- Joins two rotor arms under a drone's wing and houses their motor controllers. It is lifted on from below by hand.
- Datum: arm axis and leading edge.
- Arms: 20 mm carbon tubes on one axis, ahead and behind, cross-drilled 6.1 mm for the frame screws' sleeves, 17 from their inner ends. Rotors 212 ahead and 550 aft lift up to 30 N each.
- Wing underside: 24, 20 and 33 above the axis at 45, 121 and 197 aft; the chord plane is at 37.
- Frame: vertical face 18 outboard, M4 screws at axis height, 45 and 197 aft. Aluminium sleeves, 6 mm, take their preload.
- Controllers: two, 22 × 42 × 9, centred 98 and 144 aft on a 36 × 110 plate 29 below the axis; sockets face up. Four 2.2 mm tapping screws, 27 × 101 apart, hold the plate.
- A plug tower, 25 × 29, hangs from the wing at 121 aft, down to 19 below the axis. Its glued flange, 27 × 49, reaches 1.3 below the wing.
- Slit rings with 25 mm bore clamp the arms.
- 200 a year, and 200 mirrored.

The rear rotor bends the saddle most: 30 N × 0.353 m = 10.6 N m at the rear screw. The bay for the controllers and the tower leaves no solid middle, so the load must go round it.

Sintered PA12 allows a hollow box with 1.2 mm walls and the load-bearing parts grown inside. Four rails, 4 × 3 mm, run along the walls, two under the wing and two 11 to 14 mm below the axis, about 30 mm apart. They carry 10,600 / 30 / 24 = 15 MPa. Two 1 mm cross frames beside the tower stop the walls from buckling.

Each arm enters a 20.2 mm socket, 56.5 mm deep. Its mouth is slit for 17.5 mm, so the ring can close it on the tube, and crush ribs centre the tube's end.

Cross bores of 6.3 mm take the sleeves, with hexagon pockets for lock nuts. A horn rises ahead of the leading edge without overhanging it, so the boom goes straight up. A small hole drains the powder.

The part in CadQuery (millimetres):

```python
"""Saddle left. It is lifted straight up under the wing, its horn along the leading edge, and takes both arms; the bay between them houses two motor controllers. z = 0 on the boom's axis."""

import math
import cadquery as cq

WING_Z = 114  # chord plane above the belly
BOOM_X, BOOM_Z = 416, 77
GLUE = 0.1  # bond line
BOND, PUSH = 0.3, 0.2  # play of a printed or moulded round seat that is bonded, and of one that is pushed together
ROOT_X = 56
INNER_JOINT = 440
BAND_LIP = 2
INNER = [(ROOT_X, 0, 234, 43, 8.2, 0), (INNER_JOINT - BAND_LIP, 0, 222, 38.5, 7.6, 0)]
EDGE = 1.5  # half the trailing edge's thickness
DUCT_Y, DUCT_W, DUCT_DEPTH = 125, 72, 8  # cable bead in the inner panel's lower skin
ARM = (20, 18)
SOCKET_D, SOCKET_Y = 25, ((5.5, 62), (236.5, 180))  # mouth and floor, front and rear
SOCKET_SLIT, CRUSH_RIB = (2, 17.5), (0.45, 0.64, 8)  # four ribs at its floor grip the arm's end: radius at lead-in and floor, length
SADDLE_W, SADDLE_WALL, SADDLE_Y, BAY_Y, BAY_DEPTH = 36, 1.2, (24, 218), (66, 176), 29
SADDLE_CHIN, BOLT_INSET = 14, 17
SADDLE_RAIL, SADDLE_FRAME = (4, 3), (18, 1, (-18, 20))  # width and height of the rails along each wall; each cross frame's distance from the bay's middle, thickness, foot and top
SADDLE_SLEEVE = (6, 4.2)
SADDLE_BOLTS = (SOCKET_Y[0][1] - BOLT_INSET, SOCKET_Y[1][1] + BOLT_INSET)
HOOK_W, HOOK_R, HOOK_Y = 18, 10, -7
BAY_OPENING = 92
ESC_PLATE_SCREWS = [(x, y) for x in (-13.5, 13.5) for y in (-50.5, 50.5)]
LOCK_NUT = {3: (5.5, 2.4, 4), 4: (7, 3.2, 5)}  # across flats, height of the hexagon, height
PILOT = 1.75
SIDES = (1, -1)


def block(x, y, z):
    """A box between pairs of limits."""
    return cq.Workplane().box(x[1] - x[0], y[1] - y[0], z[1] - z[0]).translate((sum(x) / 2, sum(y) / 2, sum(z) / 2))


def wide(w):
    return -w / 2, w / 2


ALL = wide(3000)


def about(middle, width):
    return middle - width / 2, middle + width / 2


def station(panel, x):
    """The panel's section at x."""
    a, b = panel
    return tuple(u + (v - u) * (x - a[0]) / (b[0] - a[0]) for u, v in zip(a, b))


def on_foil(section, share, side):
    """The point (y, z) at that share of the chord: side 1 above, -1 below. NACA four-digit thickness."""
    nose, tail, thick, camber, lift = section
    half = 5 * thick * (0.2969 * share**0.5 - 0.126 * share - 0.3516 * share**2 + 0.2843 * share**3 - 0.1036 * share**4) + EDGE * share**2
    y = nose + (tail - nose) * share
    bead = DUCT_DEPTH * math.cos(math.pi * min(abs(y - DUCT_Y) / DUCT_W, 0.5)) ** 2 * (side < 0)
    return cq.Vector(y, lift + camber * share * (1 - share) * (5.2 - 2.6 * share) + side * half - bead)


def flank(section, side, outset, count=28):
    """Points from the nose aft along one side, at a distance outside the skin."""

    def spot(u):
        return on_foil(section, 1 - math.cos(u * math.pi / 2), side)

    points = [cq.Vector(section[0] - outset, section[4])]
    for k in range(1, count + 1):
        way = (spot(k / count) - spot(k / count - 1e-4)).normalized()
        points.append(spot(k / count) + cq.Vector(-way.y, way.x) * (side * outset))
    points[-1] = cq.Vector(spot(1).x + outset, points[-1].y)
    return points


def foil(section, outset):
    """The wing across the saddle's whole width, grown by the outset."""
    upper, lower = (flank(section, side, outset) for side in SIDES)
    points = upper[::-1] + lower[1:]
    return (
        cq.Workplane("YZ", origin=(-SADDLE_W / 2 - 1, 0, 0))
        .spline(points, parameters=[float(k) for k in range(len(points))])
        .close()
        .extrude(SADDLE_W + 2)
    )


BAY_MIDDLE = sum(BAY_Y) / 2

rise, half, wall, rail, (front, rear), bay = WING_Z - BOOM_Z, SADDLE_W / 2, SADDLE_WALL, SADDLE_RAIL[1], SADDLE_Y, BAY_MIDDLE
wing = (*station(INNER, BOOM_X - half)[1:5], rise)
sockets = [
    (cq.Plane(origin=(0, mouth, 0), xDir=(1, 0, 0), normal=(0, math.copysign(1, floor - mouth), 0)), abs(floor - mouth))
    for mouth, floor in SOCKET_Y
]
bolts, screws = [(y, 0) for y in SADDLE_BOLTS], [(x, bay + y) for x, y in ESC_PLATE_SCREWS]


def bolt_rods(d):
    return cq.Workplane("YZ").pushPoints(bolts).circle(d / 2).extrude(half, both=True)


def screw_rods(d):
    return cq.Workplane("XY", origin=(0, 0, -BAY_DEPTH)).pushPoints(screws).circle(d / 2).extrude(6)


def flank_view():
    return (
        cq.Workplane("YZ")
        .polyline([
            (front, rise + 5), (front, -SADDLE_CHIN), (BAY_Y[0] - 5.5, -SADDLE_CHIN), (BAY_Y[0] - 3, -BAY_DEPTH - 2.5),
            (BAY_Y[1] + 3, -BAY_DEPTH - 2.5), (BAY_Y[1] + 5.5, -SADDLE_CHIN), (rear, -SADDLE_CHIN), (rear, rise + 5),
        ])
        .close()
    )


def hook():
    # the sloping underside runs into the round nose where its line leaves the circle
    start, heel = cq.Vector(HOOK_Y - 3, rise - 8), cq.Vector(2, rise - 18)
    way, arm = (heel - start).normalized(), start - cq.Vector(HOOK_Y, rise + 1)
    meet = start + way * (math.sqrt(arm.dot(way) ** 2 - arm.dot(arm) + HOOK_R**2) - arm.dot(way))
    return (
        cq.Workplane("YZ")
        .moveTo(2, rise - 18)
        .lineTo(front + 8, rise - 18)
        .lineTo(front + 8, rise)
        .lineTo(-GLUE, rise)  # nothing overhangs the wing
        .lineTo(-GLUE, rise + 1 + HOOK_R)
        .lineTo(HOOK_Y, rise + 1 + HOOK_R)
        .threePointArc((HOOK_Y - HOOK_R, rise + 1), meet)
        .close()
    )


# they carry the boom's bending across the bay: the upper ones bear on the wing, the lower ones run from chin to chin
rails = (
    foil(wing, GLUE + rail)
    .union(block(ALL, (BAY_Y[0] - 14, BAY_Y[1] + 14), (-SADDLE_CHIN, rail - SADDLE_CHIN)))
    .cut(block(wide(SADDLE_W - 2 * SADDLE_RAIL[0]), (front + 6, rear - 4), ALL))
)

room = (
    flank_view().offset2D(-wall, "intersection").extrude(half - wall, both=True)
    .union(hook().offset2D(-wall, "intersection").extrude(HOOK_W / 2 - wall, both=True))
    .cut(rails)
)
for way in SIDES:  # a frame on each side of the plug holder, above the controllers, keeps the walls from buckling
    room = room.cut(block(ALL, about(bay + way * SADDLE_FRAME[0], SADDLE_FRAME[1]), SADDLE_FRAME[2]))
for (socket, depth), (_, floor) in zip(sockets, SOCKET_Y):
    room = room.cut(cq.Workplane(socket).circle((ARM[0] + PUSH + 2) / 2).extrude(depth + 1.5))
    room = room.cut(block(ALL, about(floor, 1), (-50, 8)))
room = (
    room.cut(bolt_rods(SADDLE_SLEEVE[0] + 3))
    .cut(block(ALL, ALL, (-50, 1.5 - BAY_DEPTH)))
    .cut(screw_rods(6.6))
)

saddle = flank_view().extrude(half, both=True).faces("|X").edges().fillet(wall)
saddle = saddle.union(hook().extrude(HOOK_W / 2, both=True))
for socket, _ in sockets:
    saddle = saddle.union(cq.Workplane(socket).circle((SOCKET_D - GLUE) / 2).extrude(front - SOCKET_Y[0][0] + 1))
saddle = (
    saddle.cut(room)
    .cut(foil(wing, GLUE))
    .cut(block(ALL, (front - 1, rear + 1), (rise + 1, rise + 20)))
    .cut(block(ALL, about(bay, 130), (-50, -BAY_DEPTH)))
    .cut(block(wide(SADDLE_W - 2 * wall - 4), about(bay, BAY_OPENING), (-40, -20)))
)

seat = (ARM[0] + PUSH) / 2
lead = 0.4
lead_in = cq.Solid.makeCone(seat + lead, seat, lead)
rib = cq.Solid.makeCone(CRUSH_RIB[1], CRUSH_RIB[0], CRUSH_RIB[2], dir=cq.Vector(0, 0, -1))
for socket, depth in sockets:
    ribs = (
        cq.Workplane(socket)
        .workplane(offset=depth)
        .polarArray(ARM[0] / 2 + 0.6, 45, 360, 4)
        .eachpoint(lambda place: rib.moved(place), useLocalCoordinates=True)
    )
    saddle = (
        saddle.cut(cq.Workplane(socket).circle(seat).extrude(depth))
        .cut(cq.Workplane(obj=lead_in.moved(cq.Location(socket))))
        .union(ribs)
        .cut(cq.Workplane(socket).circle((ARM[1] + PUSH) / 2).extrude(depth + 3))
        .cut(cq.Workplane(socket).rect(SOCKET_SLIT[0], SOCKET_D + 2).extrude(SOCKET_SLIT[1]))  # the collar closes this slit
    )

# the lock nuts lie in these pockets, on the sleeves' ends
pockets = (
    cq.Workplane("YZ", origin=(-half, 0, 0))
    .pushPoints(bolts)
    .circle(5.5)
    .extrude(-3)
    .cut(
        cq.Workplane("YZ", origin=(-half, 0, 0))
        .pushPoints(bolts)
        .polygon(6, (LOCK_NUT[4][0] + PUSH) / math.cos(math.pi / 6))
        .extrude(-3)
    )
)
saddle = (
    saddle.cut(bolt_rods(SADDLE_SLEEVE[0] + BOND))
    .union(pockets)
    .cut(screw_rods(PILOT))
    .cut(cq.Workplane("XY", origin=(0, 9, rise - 19)).circle(2).extrude(4))  # powder comes out here
)

result = saddle
```
